We need the upright column that carries a robot arm, 120 a year. It stands dry inside a cabinet.

Heights are from the floor. The column is welded onto a 330 mm square base plate whose top is at 230 mm. On its upper end is welded a round plate, 240 mm across and 40 thick, with its top at 1,296 mm. Four gussets, 75 wide and 200 high, stand on the base plate against the column's front, back and sides. A small earth stud is welded to its front at 600 mm.

The arm weighs 80 kg with its load. Stretched out it puts 0.7 kN m of bending into the top, and 1.5 kN m in an emergency stop. Its tip is then 1.8 m out, and the column's tilt may lower it by 1 mm at most under the steady load.

Tilt decides this part, not strength. The arm can point any way, so the section should be equally stiff both ways, and the gussets and the stud want flat faces. That makes it a square box tube: S235, 160 × 160 × 8 mm, sawn to 1,026 mm, which is what the two plates leave.

Its second moment is about 17.8 million mm⁴. The top then tilts by 0.7 kN m × 1.026 m / EI = 0.19 mrad, or 0.35 mm at the arm's tip. A 100 × 100 × 5 tube would let the tip drop by more than 2 mm. The emergency stop gives only about 7 MPa.

A larger tube runs out of room at the top. The rounded corners of this one reach 107 mm from the axis, which leaves 13 mm of the round plate for the weld; a 180 mm tube would leave none.

CAD program (CadQuery, mm):

```python
"""Pedestal tube. z is 0 at its lower end, which stands 230 mm above the floor."""

import cadquery as cq

MOUNT_Z = 1296
PLINTH_H = 210
POST = 160
POST_WALL = 8
POST_BASE_T = 20
ARM_PLATE_T = 40
POST_Z = PLINTH_H + POST_BASE_T
POST_L = MOUNT_Z - ARM_PLATE_T - POST_Z
w = POST
h = POST
wall = POST_WALL
length = POST_L

bore = (
    cq.Workplane("XY")
    .rect(w - 2 * wall, h - 2 * wall)
    .extrude(length)
    .edges("|Z")
    .fillet(wall)
)

tube = (
    cq.Workplane("XY")
    .rect(w, h)
    .extrude(length)
    .edges("|Z")
    .fillet(2 * wall)
    .cut(bore)
)

result = tube
```
